A robot's bend reducer is driven by this gear on the end of its input shaft. From the shaft's shoulder toward its end, the 24 mm seat is 15.5 mm long, with an 8 mm key standing 3 mm proud and an M8 thread in the end. The driving pinion has 28 straight teeth of module 2, 3.5 to 16 mm from the shoulder, on a centre distance of 75 mm. The gear turns inside a 102 mm bore whose floor is 17 mm from the shoulder. A 56 mm hole in the middle of that floor leaves room for an end washer and its screw. The gear carries 27 N m, 66 at peak, at up to about 1,100 rpm and in both directions, in grease. The works hobs teeth but can't grind them. Quantity: 3,000 a year.

A 75 mm centre distance and 28 driving teeth leave 47 for this gear. Its tips reach 98 mm and clear the bore by 2 mm all round.

The peak of 66 N m puts 1,400 N on the teeth. With a 13 mm face they bend with about 135 MPa, reversing, which 16MnCr5 bears once case hardened. The blank is turned, broached and hobbed; after hardening only the bore is ground.

The teeth start 3 mm from the shoulder, half a millimetre before the pinion's, and a short 38 mm hub fills that gap. The gear is 16 mm long in all, half a millimetre more than the seat. An end washer therefore presses on the gear and not on the shaft. This clamping matters because the keyway is cut 0.07 mm wider than the key: without it the gear would rock at each reversal.

The part in CadQuery (millimetres):

```python
"""Bend gear. z = 52 is at the shaft's shoulder, and z falls toward the shaft's end."""

import math
import cadquery as cq

LEAD_IN = 0.5
BACKLASH = 0.15  # of the spur gears
KEY = dict(play=0.3)  # DIN 6885-3
KEYWAY_EASE = 0.07  # D10, over the width of a key that comes with its motor or reducer; the end screw clamps the hub
BEND_GEARS = dict(module=2, wheel=47, y=36, width=13, bore=24, key=(8, 3))


def polar(r, angle):
    return r * math.cos(math.radians(angle)), r * math.sin(math.radians(angle))


def half_tooth(module, teeth, r):
    """Half the angle that a 20 degree involute tooth takes at radius r."""
    pitch_r, pressure = module * teeth / 2, math.radians(20)
    here = math.acos(pitch_r * math.cos(pressure) / r)
    return math.degrees((math.pi * module - BACKLASH) / (4 * pitch_r) + math.tan(pressure) - pressure - math.tan(here) + here)


def spur_gaps(module, teeth, start, width):
    """The gaps of a spur gear; a tooth stands on +x."""
    pitch_r = module * teeth / 2
    root, over = pitch_r - 1.25 * module, pitch_r + 1.1 * module
    middle = (root + over) / 2

    def at(r, side):
        return polar(r, 180 / teeth + side * (180 / teeth - half_tooth(module, teeth, r)))

    gap = (
        cq.Workplane("XY", origin=(0, 0, start))
        .moveTo(*at(root, -1))
        .lineTo(*at(root, 1))
        .threePointArc(at(middle, 1), at(over, 1))
        .lineTo(*at(over, -1))
        .threePointArc(at(middle, -1), at(root, -1))
        .close()
        .extrude(width)
        .val()
    )
    return cq.Compound.makeCompound(
        [gap.rotate(cq.Vector(0, 0, 0), cq.Vector(0, 0, 1), 360 * k / teeth) for k in range(teeth)]
    )


def tip(module, teeth):
    return module * (teeth + 2)


g = BEND_GEARS

# Wheel, hub and bore, with a lead-in on each square outer corner
gear = (
    cq.Workplane("XY", origin=(0, 0, g["y"]))
    .circle(tip(g["module"], g["wheel"]) / 2)
    .extrude(g["width"])
    .edges("%CIRCLE")
    .chamfer(LEAD_IN)
    .faces(">Z")
    .workplane()
    .circle(38 / 2)
    .extrude(3)
    .faces(">Z")
    .edges()
    .chamfer(LEAD_IN)
    .faces(">Z")
    .workplane()
    .hole(g["bore"])
    .edges(cq.selectors.RadiusNthSelector(0))
    .chamfer(LEAD_IN)
)

gear = gear.cut(spur_gaps(g["module"], g["wheel"], g["y"], g["width"]))

# Keyway
key_width, key_rise = g["key"]
keyway = cq.Workplane("XY").box(
    g["bore"] / 2 + key_rise + KEY["play"], key_width + KEYWAY_EASE, 1000, centered=(False, True, True)
)
result = gear.cut(keyway)
```
